This cover closes a robot's belly ahead of its right wheel and carries the wheel arm's pivot. Millimetres: x right and y forward of the robot's centre, z above the floor.
- Opening, by its corners (the two at x 57.8 rounded to 7.2): (57.8,30), (81,30), (81,39.5), (109.1,39.5), (109.1,47.8), (126.2,47.8), (126.2,52), (124.1,54), (124.1,66.4), (108.2,66.4), (108.2,67.8), (57.8,67.8).
- Underside at z 10, falling 1 in 5 within 30 of (89, 86). Seat at z 14, with screw bosses at (65, 36) and (69.5, 62.5) for thread-forming screws 3 x 8, heads 5.7 across.
- Pivot pin: 4 across, along x at y 60, z 22, from x 77.8. The arm starts at x 96.2. The chassis holds the pin fore and aft at x 125.7.
- The arm's case lies outward of x 109.5, with a radius of 18.3 round the wheel's axle (y 4, z 32.5) and 4.2 round the pin. When the wheel hangs, the arm has dropped 32 degrees, and its motor, inboard of the case, comes down to z 22.1.
- Arm loads: 6.1 N up at x 97.6, 9.4 N back at x 116.5.
- Microswitch at (102.5, 47.5, 14.5): 5.8 high, two 2 mm holes 6.5 apart along x; keep the tyre's dirt off.
- 100,000 yearly.

Cover and pivot bearing can be one ABS moulding. Its 2 mm skin continues the belly, with a 1.5 mm rim inside to stiffen it.

Two ears, 3 mm thick and 15 mm apart, hold the pin. The tyre's load acts just outside the outer ear, which takes 6.1 x 18.1 / 15 = 7.4 N upward. The net force presses the cover into its seat, so in driving the two screws from below are not pulled.

Three supports in line would bind, so the outer ear's hole is 0.6 mm longer fore and aft. The inner ear and the chassis, 46 mm apart, then take the spring's pull, and the outer ear only the weight.

A wall up to z 21.3 stands between tyre and microswitch. The switch sits on two 1.9 mm studs whose ends are melted over it, which saves screws. The heads are to be 3 mm across and 0.6 mm high, and the switch's 2 mm holes wouldn't pass over these, so the studs are moulded plain. They rise to z 21.8, which leaves 3² x 0.6 / 1.9² = 1.5 mm above the switch to melt into each head.

The part in build123d (millimetres):

```python
"""Right wheel cover."""

import math
from functools import cache
from build123d import *

SIDES = (1, -1)  # right, left
WALL, DRAFT, FINE_DRAFT = 2.0, 1.0, 0.6
CORNER_R = WALL / 2
BIG_CLEAR = 3.4
RADIUS = 150
BELLY, BELLY_R = 10, 131
LEDGE = 15.3
LEDGE_IN = 136
NOSE_RISE, NOSE_Y, NOSE_R = 4, (74, 116), 136.5  # the body's shelf round the belly climbs toward the nose, which passes over a 15 mm sill
NOSE_CORNER = 0.7  # rounds the corner under that shelf
NOSE_RAMP_Y, NOSE_RAMP = 124.5, 30  # the belly's ramp that then lifts it
STEP_Y, TAIL, TAIL_R = -35, 22, 142  # the raised floor over the tank
SEAM = 66
POCKET = 14
CURB = 19
STROKE = 4
BOSS_TOP = 30
SWITCH_STUD = 1.9
TYRE_R = 32.5
AXLE = (4, TYRE_R)
AXLE_D = 4
PIVOT = (60, 22)
PIVOT_BOSS = 8.4
DROP = 32
CASE_IN = 109.5
CASE_END_R = 18.3
EARS_X = (78, 93)
EAR_W = 3
DROP_SWITCH = (102.5, 47.5, 14.5, 0)
STUD_MELT = 1.5  # what each stud has above the switch, to melt into a head 3 across and 0.6 high
GUARD_Y, GUARD_TOP, DROP_LEAD_Y = 39.7, 21.3, 43.8  # a wall between the tread and the drop switch with its lead
WHEEL_COVER = [(58, 30.2, 7), (80.8, 30.2), (80.8, GUARD_Y), (108.9, GUARD_Y), (108.9, 48), (126, 48), (126, 51.9), (123.9, 53.9), (123.9, 66.2), (108, 66.2), (108, 67.6), (58, 67.6, 7)]
COVER_SCREWS = ((65, 36), (69.5, 62.5))
SEAT_Z = 12.5  # under the heads of the screws in doors and covers
BRUSH = (89, 86)
MOUND_R = 30
MOUND_LOW = 7.3
COLLAR_R = 17.5
SW_T = 5.8  # case thickness
SW_PITCH = 6.5  # between the mounting holes
CUT, KEEP = Mode.SUBTRACT, Mode.INTERSECT


def tan(degrees):
    return math.tan(math.radians(degrees))


def polar(r, angle, centre=(0, 0)):
    return centre[0] + r * math.cos(math.radians(angle)), centre[1] + r * math.sin(math.radians(angle))


def rect(x0, x1, y0, y1, r=0):
    with BuildSketch(mode=Mode.PRIVATE) as sketch:
        with Locations(((x0 + x1) / 2, (y0 + y1) / 2)):
            RectangleRounded(abs(x1 - x0), abs(y1 - y0), r) if r else Rectangle(abs(x1 - x0), abs(y1 - y0))
    return sketch.sketch


def disc(d, *centres):
    with BuildSketch(mode=Mode.PRIVATE) as sketch:
        with Locations(*(centres or [(0, 0)])):
            Circle(d / 2)
    return sketch.sketch


def poly(points):
    """A closed outline; a third number rounds that corner."""
    area = sum(a[0] * b[1] - b[0] * a[1] for a, b in zip(points, [*points[1:], points[0]]))
    with BuildSketch(mode=Mode.PRIVATE) as sketch:
        Polygon(*[p[:2] for p in (points if area > 0 else points[::-1])], align=None)
        for x, y, r in (p for p in points if len(p) > 2):
            fillet(sketch.vertices().sort_by_distance((x, y, 0))[0], r)
    return sketch.sketch


def tangents(a, ra, b, rb):
    """The ends of the line that touches two circles, on the right of the way from a to b."""
    way = math.degrees(math.atan2(b[1] - a[1], b[0] - a[0])) - math.degrees(math.acos((ra - rb) / math.dist(a, b)))
    return polar(ra, way, a), polar(rb, way, b), way


def belt(*circles):
    """The outline of a belt round circles (centre, radius), given anticlockwise."""
    runs = [tangents(*a, *b) for a, b in zip(circles, [*circles[1:], circles[0]])]
    with BuildSketch(mode=Mode.PRIVATE) as sketch:
        with BuildLine():
            for (centre, r), before, after in zip(circles, [runs[-1], *runs], runs):
                ThreePointArc(before[1], polar(r, before[2] + (after[2] - before[2]) % 360 / 2, centre), after[0])
                Line(after[0], after[1])
        make_face()
    return sketch.sketch


def grown(sketch, by):
    with BuildSketch(mode=Mode.PRIVATE) as result:
        add(sketch)
        offset(amount=by, kind=Kind.INTERSECTION)
    return result.sketch


def on_level(edge, *levels):
    return any(all(abs((edge @ t).Z - z) < 0.01 for t in (0, 0.5, 1)) for z in levels)


def sharp_edges(part, inside=True, room=0):
    """The edges at which two faces meet in a sharp inside corner, or in an outside one; both faces run on for so much room."""
    seen, found = {}, ShapeList()
    for face in part.faces():
        for edge in face.edges():
            if (other := seen.setdefault(edge, face)) is not face:
                at, way = edge @ 0.5, edge % 0.5
                a, b = face.normal_at(at), other.normal_at(at)
                if 40 < a.get_angle(b) < 140 and (a.cross(b).dot(way) < 0) == inside:
                    if not room or all(f.distance_to(at + v * room) < 0.2 for f, v in ((face, a.cross(way)), (other, way.cross(b)))):
                        found.append(edge)
    return found


def prism(sketch, z0, z1, draft=DRAFT, mode=Mode.ADD, on=Plane.XY, edge=0):
    """Extrudes a sketch from z0 to z1; it narrows on the way by the draft, and edge rounds its far end."""
    way, solids = Vector(0, 0, z1 - z0), []
    for face in sketch.faces():
        solid = Solid.extrude(face.moved(Pos(0, 0, z0)), way)
        if draft:
            walls = [f for f in solid.faces() if abs(f.normal_at().Z) < 0.5]
            solid = solid.draft(walls, Plane((0, 0, z0), z_dir=way), draft)
        if edge:
            solid = solid.fillet(edge, solid.edges().filter_by(lambda e: on_level(e, z1)))
        solids.append(solid.moved(on.location))
    add(solids, mode=mode)


def bore(sketch, z0, z1, on=Plane.XY):
    prism(sketch, z0, z1, 0, CUT, on)


def turned(profile, mode=Mode.ADD, at=((0, 0),), on=Plane.XY):
    """Revolves a profile of (r, z) about z."""
    solid = Solid.revolve(poly(profile).face().moved(Plane.XZ.location), 360, Axis.Z)
    add([solid.moved(on.location * Pos(*p)) for p in at], mode=mode)


SIDE_VIEW = Plane.YZ  # sketch (y, z); its normal points to the right


def swung(point, by):
    """Where a point of the wheel arm lies when the arm has dropped by so many degrees."""
    angle = math.degrees(math.atan2(point[1] - PIVOT[1], point[0] - PIVOT[0]))
    return polar(math.dist(point, PIVOT), angle + by, PIVOT)


def wall_radius(z):
    return RADIUS - (SEAM - z) * tan(DRAFT)


def under_nose(z, back=0):
    """In the side view: all under a level z that climbs toward the nose."""
    return poly([(-170, 0), (170, 0), (170, z + NOSE_RISE), (NOSE_Y[1] - back, z + NOSE_RISE, 100), (NOSE_Y[0] - back, z, 100), (-170, z)])


def switch_holes(x, y, _, turn):
    return [polar(s * SW_PITCH / 2, turn, (x, y)) for s in (-1, 1)]


@cache
def tub(inset):
    """The body's lower skin as a solid, inset by so much; it runs past the seam when inset."""
    top, slope = SEAM + 5 * inset, (LEDGE_IN - BELLY_R) / (LEDGE - BELLY)
    with BuildPart() as flat:  # what lies under the flat belly, between the brush mounds
        prism(rect(-160, 160, -160, 160), 0, BELLY + inset, 0)
        for s in SIDES:
            mound = [(0, MOUND_LOW + inset), (COLLAR_R - 1, MOUND_LOW + inset), (MOUND_R + 5, BELLY + 1 + inset), (0, BELLY + 1 + inset)]
            turned(mound, CUT, on=Plane((s * BRUSH[0], BRUSH[1], 0), x_dir=(s, 0, 0), z_dir=(0, 0, 1)))
        if inset == WALL:
            fillet([e for e in flat.edges().filter_by(GeomType.CIRCLE) if on_level(e, BELLY + WALL)], MOUND_R / 2)
    with BuildPart() as tank_room:
        turned([(0, 0), (160, 0), (160, TAIL + inset * 1.4 + 0.75 * (160 - TAIL_R)), (TAIL_R - inset * 0.5, TAIL + inset, 8), (0, TAIL + inset)])
        prism(rect(-170, 170, -170, STEP_Y + inset + 0.2), 0, 45, DRAFT, KEEP)
    with BuildPart() as belly:
        foot, skin = BELLY_R - inset * 0.45, NOSE_R - inset
        turned([(0, 5), (foot - (BELLY + inset - 5) * slope, 5), (skin, BELLY + inset + (skin - foot) / slope, WALL), (skin + 0.15, 25), (0, 25)])
        ramp = [(NOSE_RAMP_Y - inset * 0.27 + run, BELLY + inset + run * tan(NOSE_RAMP)) for run in (-10, 20)]
        bore(poly([*ramp, (ramp[1][0], 0), (ramp[0][0], 0)]), -RADIUS, RADIUS, SIDE_VIEW)
    with BuildPart() as body:
        turned([(0, LEDGE + inset), (wall_radius(LEDGE) - inset, LEDGE + inset, 1.5 - inset * 0.5), (wall_radius(top) - inset, top), (0, top)])
        bore(under_nose(LEDGE + inset, STROKE), -160, 160, SIDE_VIEW)
        add(belly.part)
        add([flat.part, tank_room.part], mode=CUT)
        if inset == 0:
            fillet(sharp_edges(body.part), NOSE_CORNER)
        if inset == WALL:
            fillet([e for e in sharp_edges(body.part, inside=False) if (at := e @ 0.5).Z < BOSS_TOP and (at.Y < STEP_Y or math.hypot(at.X, at.Y) < NOSE_R)], CORNER_R)
    return body.part


def screw_seats(points):
    prism(disc(8.6, *points), BELLY + 1, POCKET)
    prism(disc(6.2, *points), 6, SEAT_Z, DRAFT, CUT)
    bore(disc(BIG_CLEAR, *points), 6, CURB)


def arm_room():
    """Room for the lower edge of the hanging arm."""
    a, b, _ = tangents(swung(AXLE, DROP), CASE_END_R + 0.6, PIVOT, PIVOT_BOSS / 2 + 0.6)
    return poly([a, b, (b[0], 40), (a[0], 40)])


def ear_slot():
    """The outer ear carries the weight; fore and aft the pin is held by the inner ear and the chassis' fork, 46 mm apart."""
    return belt(*[((PIVOT[0] + s * 0.3, PIVOT[1]), AXLE_D / 2 + 0.08) for s in SIDES])


@cache
def wheel_cover():
    """The right one as moulded; the studs for the drop switch are still plain."""
    outline = poly(WHEEL_COVER)
    with BuildPart() as rim:
        run = poly([(50, 20), (78, 20), (78, 35), (70, 35), (70, 60), (106, 60), (106, 70), (50, 70)])
        prism((grown(outline, -0.2) - grown(outline, -1.7)) & run, BELLY - 2, POCKET, FINE_DRAFT)
        add(tub(WALL * 0.75), mode=KEEP)
    with BuildPart() as ears:
        prism(belt((PIVOT, PIVOT_BOSS / 2), ((PIVOT[0], BELLY), 5.5)), 60, 110, 0, on=SIDE_VIEW)
        prism(Sketch() + [rect(x - 0.1, x + EAR_W + 0.1, 40, 80) for x in EARS_X], BELLY - 1, 40, FINE_DRAFT, KEEP)
        add(tub(WALL * 0.75), mode=KEEP)
    with BuildPart() as cover:
        add(tub(0))
        add(tub(WALL), mode=CUT)
        prism(outline, CURB, 0, 0.5, KEEP)
        add([rim.part, ears.part])
        prism(rect(EARS_X[0] + 1, EARS_X[1] + 1, PIVOT[0] - 0.8, PIVOT[0] + 0.8), BELLY + 0.5, PIVOT[1] - 5)
        bore(arm_room(), CASE_IN - 0.6, 130, SIDE_VIEW)
        prism(rect(81.2, CASE_IN - 0.8, GUARD_Y + 0.1, GUARD_Y + 1.7), BELLY + 1, GUARD_TOP, FINE_DRAFT)
        x, y, z, _ = DROP_SWITCH
        prism(rect(89, 90.6, GUARD_Y + 1, DROP_LEAD_Y + 2.6), BELLY + 1, GUARD_TOP - 1, FINE_DRAFT)  # comb for the switch's lead
        prism(rect(88, 92, DROP_LEAD_Y - 1.15, DROP_LEAD_Y + 1.15), GUARD_TOP, z + SW_T / 2 - 0.6, FINE_DRAFT, CUT)
        studs = switch_holes(*DROP_SWITCH)
        prism(disc(3.4, *studs) + rect(x - 5, x + 5, y + 3, y + 4.3), BELLY + 1, z)  # seat of the drop switch
        prism(disc(SWITCH_STUD, *studs), z, z + SW_T + STUD_MELT, 0)
        bore(disc(AXLE_D + 0.15, PIVOT), 60, 110, SIDE_VIEW)
        bore(ear_slot(), EARS_X[1] - 1, 110, SIDE_VIEW)
        screw_seats(COVER_SCREWS)
    return cover.part


result = wheel_cover()
```
